A cabinet stands on two crossbars between its steel legs, and this is the rear one. The legs' inner faces are 600 mm apart. At each end an M6 bolt comes through the leg into a tapped plate, 17.7 mm square, fixed 3 mm inside the bar. Measured from the left end, M6 bolts pass up through the bar's axis into the cabinet floor at 80 and 520 mm. Blind M4 nuts with 6 mm bodies sit in the rear face at 211 and 389 mm and hold diagonal brace rods. One rod at a time pulls with up to 330 N, 42° below the horizontal. The shelf adds 65 N, spread along the bar. Bathroom air; 20,000 a year.

The 17.7 mm plates need an 18 mm bore, so this is 20 x 20 x 1 mm tube in S235, sawn to 600 mm. The brace governs the strength. Its downward part is 330 x sin 42° = 221 N, and at 211 mm from one end that bends the bar by 221 x 211 x 389/600 = 30 N m, or 70 MPa. The shelf adds about 11 MPa.

The cabinet bolts get 7 mm holes straight down through both walls. The blind nuts get 6 mm holes in the rear wall only, at mid-height, where vertical bending is least. All are drilled in a jig before powder coating.

The model, in CadQuery:

```python
"""Rear bar, drawn on end: z runs from its left end, +y is the rear and +x is down."""

from math import cos, radians, sin
import cadquery as cq

WIDTH = 640
TUBE, WALL = 20, 1
BAR_L = WIDTH - 2 * TUBE
BAR_Z = 878
BAR_BOLT_X = 220
M6_CLEAR = 7
NUT_HOLE = 6
BRACE_Z = 798
BRACE_ANGLE = 42
ROD_ABOVE = (BAR_Z - BRACE_Z) / sin(radians(BRACE_ANGLE))
BRACE_BAR_X = ROD_ABOVE * cos(radians(BRACE_ANGLE))
HANDS = (-1, 1)


def tube(size, radius, length):
    return (
        cq.Workplane("XY")
        .box(size, size, length, centered=(True, True, False))
        .edges("|Z")
        .fillet(radius)
    )


bar = tube(TUBE, WALL + 1, BAR_L).cut(tube(TUBE - 2 * WALL, 1, BAR_L))

# bolt holes, through the top and bottom walls
bolt_holes = (
    cq.Workplane("YZ")
    .pushPoints([(0, BAR_L / 2 + s * BAR_BOLT_X) for s in HANDS])
    .circle(M6_CLEAR / 2)
    .extrude(TUBE / 2, both=True)
)

# nut holes for the braces, through the rear wall only
nut_holes = (
    cq.Workplane("XZ", origin=(0, TUBE / 2, 0))
    .pushPoints([(0, BAR_L / 2 + s * BRACE_BAR_X) for s in HANDS])
    .circle(NUT_HOLE / 2)
    .extrude(WALL)
)

result = bar.cut(bolt_holes).cut(nut_holes)
```
